A spinning piston, 11.28 mm in diameter, runs in a brittle, very hard cylinder 25.96 mm outside. At each end of its travel something metal on the piston comes to rest while still turning: a 17 mm head, its edges chamfered 0.3 mm, at one end, and at the other a carrier whose end face runs from 19 to 22 mm in diameter. Neither may touch the cylinder, and the piston's side must stay free.

We want one design to lie on both ends of the cylinder. At the inner end it sits in a 26 mm bore. At the outer end it sits in a 26 mm recess, 1.5 mm deep, in a screwed cap that clamps the whole stack through it. The cap must not touch the cylinder.

The resting load is 30 N at most, dry, at room temperature. 400 a year.

The ring has to run dry against metal and cushion a brittle face, which suits acetal. At 400 a year it is turned from bar. A second chucking faces it parallel, because the cylinder is clamped through it and would otherwise sit crooked.

The outside is 25.7 mm, which centres it in both 26 mm seats with 0.15 mm of play all round. The 13 mm bore leaves 0.86 mm beside the piston, so even a ring pushed fully to one side stays clear. It also leaves a landing for the 17 mm head: about 78 mm², or 0.4 MPa at 30 N. The carrier lands on 97 mm², further out.

The thickness is 2 mm. In the 1.5 mm recess it stands 0.5 mm proud, so the cap presses on plastic and never on the cylinder.

CAD program (FreeCAD, mm):

```python
"""Thrust ring."""

import FreeCAD as App
import Part
from FreeCAD import Vector

THRUST_D, THRUST_BORE, THRUST_T = 25.7, 13, 2  # a ring at each end of the cylinder takes the spinning piston at its stops

ring = Part.makeCylinder(THRUST_D / 2, THRUST_T)
bore = Part.makeCylinder(THRUST_BORE / 2, THRUST_T + 2, Vector(0, 0, -1))

result = ring.cut(bore)
Part.show(result)
```
